Three motor leads pass from a servo motor into its terminal box. The opening must be closed round them against oil mist, and its edges kept off the leads.

- Opening: a slot 21 x 9 mm with round ends, through a 3 mm metal floor; its draft of 3° widens it to 21.3 x 9.3 mm at the top. A 1.3 mm gap lies below, filled by a sponge gasket that is also cut to 21 x 9 mm, then a slot of 21 x 9 mm in the motor's housing, whose wall is 7.8 to 9.5 mm thick there.
- Leads: three, 4 mm across, in a row 6 mm apart.
- The leads already carry lugs 10 mm wide, which pass the opening one by one before it is closed.
- It is fitted from above, by hand, and must stay in by itself.
- The housing reaches 120 °C.

3,000 motors a year are built.

Lugs 10 mm wide cannot be threaded through 4 mm holes, so the bush is parted along the row of leads. Two equal halves are laid round them and pushed in together. Silicone rubber stays soft at 120 °C and is pressed in a simple mould.

The neck is 0.4 mm wider than the slot at the floor's underside and 0.1 mm wider at its top, and this squeeze closes the halves on each other and on the leads. A rim, 1.5 mm wide and thick, rests on the floor. Just below the floor a barb stands 0.7 mm beyond the slot's edge and snaps into the gap, where the soft gasket gives way to it, so nothing else has to hold the bush.

It reaches 15 mm down from the top of the floor, which takes it 10.7 mm into the housing's slot and 1.2 to 2.9 mm past the wall, so the leads are kept off both edges of that slot as well. A bush 8 mm long would enter the slot by only 3.7 mm and end 4.1 to 5.8 mm above its lower edge, at the bore, where the leads could still rub on bare metal.

The part in CadQuery (millimetres):

```python
"""Power bush. One of two halves, which are laid round the leads once their lugs have passed the opening."""

import cadquery as cq

LEAD_IN = 0.5
BOX_FLOOR = 3
POWER_BUSH = (21, 9)
BUSH_L, BUSH_RIM, BUSH_GRIP = 15, 1.5, 0.4  # long enough to pass the housing's wall
BARB, BARB_L = 0.7, 1.2  # catches under the box's floor
LEAD_D = 4
LEAD_PITCH = 6


def inside(profile):
    """The room between a bored profile and the axis."""
    return [(0, profile[0][1]), *profile, (0, profile[-1][1])]


def bush_profile(width):
    """Rim, neck, barb and nose, for an opening of this width."""
    r, neck = width / 2, (width + BUSH_GRIP) / 2
    return [(r + BUSH_RIM, BUSH_RIM), (r + BUSH_RIM, 0), (neck, 0), (neck, -BOX_FLOOR), (r + BARB, -BOX_FLOOR), (neck, -BOX_FLOOR - BARB_L),
            (neck, LEAD_IN - BUSH_L), (neck - LEAD_IN, -BUSH_L)]


length, width = POWER_BUSH
half, profile = (length - width) / 2, bush_profile(width)

end = (
    cq.Workplane("XZ", origin=(half, 0, 0))
    .polyline(inside(profile)).close()
    .revolve(90, (0, 0, 0), (0, 1, 0))
)
leads = (
    cq.Workplane("XY")
    .rarray(LEAD_PITCH, 1, 3, 1)
    .circle(LEAD_D / 2)
    .extrude(3 * BUSH_L / 2, both=True)
)
bush = (
    cq.Workplane("YZ")
    .polyline(inside(profile)).close()
    .extrude(half, both=True)
    .union(end)
    .union(end.mirror("YZ"))
    .cut(leads)
)

result = bush
```
